- Sets a cleaning head off from the bar that carries it, so that hoses can pass between them.
- Bar: flat, 100 mm wide, 15 thick, with three 6.6 holes on a 56 circle. Screws come from its back.
- Head: a block of 84 by 64, with three M6 threads, 12 deep, on the same circle.
- The gap between bar and block should be 40 to 50 mm; hose clamps on the bar are 20 high, and their hoses bend away above them.
- The head weighs 2.1 kg, with its centre about 130 mm from the bar. The robot's wrist throws it about with up to 105 m/s², most of it outward at full twist speed.
- It sits 420 mm from the wrist's twist axis, so its own mass counts.
- Two to each robot, 800 a year.

Throw and weight together come to 2.1 × (105 + 9.8) = 241 N at most, or 31 N m at the bar. Three M6 screws hold that easily, so the spacer has only to stay square and light.

A ring does both. I turn it from 6061 tube, 72 across with a 40 bore, and 45 long. The wall of 16 leaves 4.7 mm on either side of the 6.6 screw holes. Boring out the middle saves 0.15 kg of half a kilogram, far from the twist axis.

The screws run right through, from the bar's back into the block. At 45 long, a standard M6 by 70 passes bar and spacer and has 10 mm left for the thread, so the spacer needs no threads of its own.

Both end faces are turned, so the head stands parallel to the bar. The outer edges have chamfers of 0.6. Last, it is drilled.

The part in build123d (millimetres):

```python
"""Head spacer."""

import math
from collections import namedtuple
from build123d import *

STOCK = 3  # machining stock on castings
LEAD = 0.6  # lead-in chamfer of seats
CLEAR = {3: 3.4, 4: 4.5, 5: 5.5, 6: 6.6, 8: 9, 10: 11, 12: 13.5, 16: 18}
CUT = Mode.SUBTRACT
O = (0, 0)


def way(up):
    return Vector(*(int(up[0] + "1") * (axis == up[1]) for axis in "XYZ"))


def spot(up, level, p=O):
    xyz = list(p)
    xyz.insert("XYZ".index(up[1]), level)
    return Vector(*xyz)


def on(up, level, p=O, spin=0):
    """The place on a side whose z looks out of it."""
    return Plane(spot(up, level, p), way("+Y" if up[1] == "X" else "+X"), way(up)).location * Rot(0, 0, spin)


def polar(r, angle, at=O):
    return at[0] + r * math.cos(math.radians(angle)), at[1] + r * math.sin(math.radians(angle))


def ring(n, d, start=0, at=O):
    return [polar(d / 2, start + 360 * k / n, at) for k in range(n)]


def disc(d, at=O):
    return [(*at, d / 2)]


def oblong(u0, v0, u1, v1, r):
    return [(u0 + r, v0 + r, r), (u1 - r, v0 + r, r), (u1 - r, v1 - r, r), (u0 + r, v1 - r, r)]


def slot(a, b, width):
    return disc(width, a) + disc(width, b)


def grown(arcs, by):
    return [(u, v, r + by) for u, v, r in arcs]


def sweeps(arcs):
    """Each arc of an outline with the angles at which it starts and ends."""
    normals = [math.degrees(math.atan2(b[1] - a[1], b[0] - a[0]) - math.acos((a[2] - b[2]) / math.dist(a[:2], b[:2]))) for a, b in zip(arcs, arcs[1:] + arcs)]
    return [((u, v), r, a, a + ((b - a) % 360 if r > 0 else -((a - b) % 360))) for (u, v, r), a, b in zip(arcs, normals[-1:] + normals, normals)]


def sketch(arcs, up="+Z", level=0):
    if len(arcs) == 1:
        return Face(Wire.make_circle(arcs[0][2], Plane(on(up, level, arcs[0][:2]))))
    runs = [[spot(up, level, polar(r, t, at)) for t in (a, (a + b) / 2, b)] for at, r, a, b in sweeps(arcs)]
    return Face(Wire([e for run, after in zip(runs, runs[1:] + runs) for e in (Edge.make_three_point_arc(*run), Edge.make_line(run[2], after[0]))]))


def prism(arcs, up, foot, top):
    return Solid.extrude(sketch(arcs, up, foot), spot(up, top) - spot(up, foot))


def chamfered(profile):
    """The points (r, z) of a turned profile, given as (diameter, z) or (diameter, z, chamfer)."""
    points, out = [Vector(p[0] / 2, p[1]) for p in profile], []
    for given, before, p, after in zip(profile, points[-1:] + points, points, points[1:] + points):
        out += [p + (q - p).normalized() * given[2] for q in (before, after)] if len(given) > 2 else [p]
    return [(p.X, p.Y) for p in out]


def half_section(profile):
    return Face(Wire.make_polygon([(r, 0, z) for r, z in chamfered(profile)]))


def turned(profile, place=Location()):
    return Solid.revolve(half_section(profile), 360, Axis.Z).moved(place)


Holes = namedtuple("Holes", "up level points d depth kind thread pitch", defaults=("drill", 0, 0))
Seat = namedtuple("Seat", "up level at d top cored lead", defaults=(0, LEAD))  # a bore down to level; cored: already open inside
Pocket = namedtuple("Pocket", "up level arcs top cutter")
Contour = namedtuple("Contour", "up level arcs top cutter")  # cut round the outside
Facing = namedtuple("Facing", "up level box stock", defaults=(STOCK,))
Notches = namedtuple("Notches", "up level runs width top")  # each runs from outside the piece to its round end


def clearance(up, level, points, m, depth):
    return Holes(up, level, points, CLEAR[m], depth + 1)


def removed(f):
    """The metal that a machined feature takes away."""
    sign = int(f.up[0] + "1")
    if isinstance(f, Facing):
        return [prism(oblong(*f.box, 1), f.up, f.level, f.level + sign * (f.stock + 2))]
    if isinstance(f, Pocket):
        return [prism(f.arcs, f.up, f.level, f.top + sign * 2)]
    if isinstance(f, Notches):
        return [prism(slot(*ends, f.width), f.up, f.level, f.top + sign * 2) for ends in f.runs]
    if isinstance(f, Contour):
        return [prism(grown(f.arcs, f.cutter), f.up, f.level, f.top + sign * 2) - prism(f.arcs, f.up, f.level, f.top + sign * 2)]
    if isinstance(f, Seat):
        h, mouth = abs(f.top - f.level), f.d + 2 * f.lead
        rim = [(f.d, h - f.lead), (mouth, h)] if f.lead else []
        return [turned([(0, 0), (f.d, 0), *rim, (mouth, h + 0.5), (0, h + 0.5)], on(f.up, f.level, f.at))]
    core = f.d - f.pitch
    point = core / 2 * math.tan(math.radians({"flat": 0, "spot": 31}.get(f.kind, 20)))
    thread = [(f.d, -f.thread), (core, -f.thread)] if f.thread else []
    return [turned([(0, 0.5), (f.d, 0.5), *thread, (core, -f.depth), (0, -f.depth - point)], on(f.up, f.level, p)) for p in f.points]


def machine(features, *places):
    """Cuts faces, seats and holes into the piece that is being built."""
    for f in features.values():
        add([metal.moved(place) for place in places or [Location()] for metal in removed(f)], mode=CUT)


SPACER_L, SPACER_SCREWS = 45, ring(3, 56)
SPACER = [(40, 0), (72, 0, LEAD), (72, SPACER_L, LEAD), (40, SPACER_L)]
SPACER_CUTS = {"screw holes": clearance("+Z", SPACER_L, SPACER_SCREWS, 6, SPACER_L)}

with BuildPart() as spacer:
    revolve(half_section(SPACER), Axis.Z)
    machine(SPACER_CUTS)

result = spacer.part
```
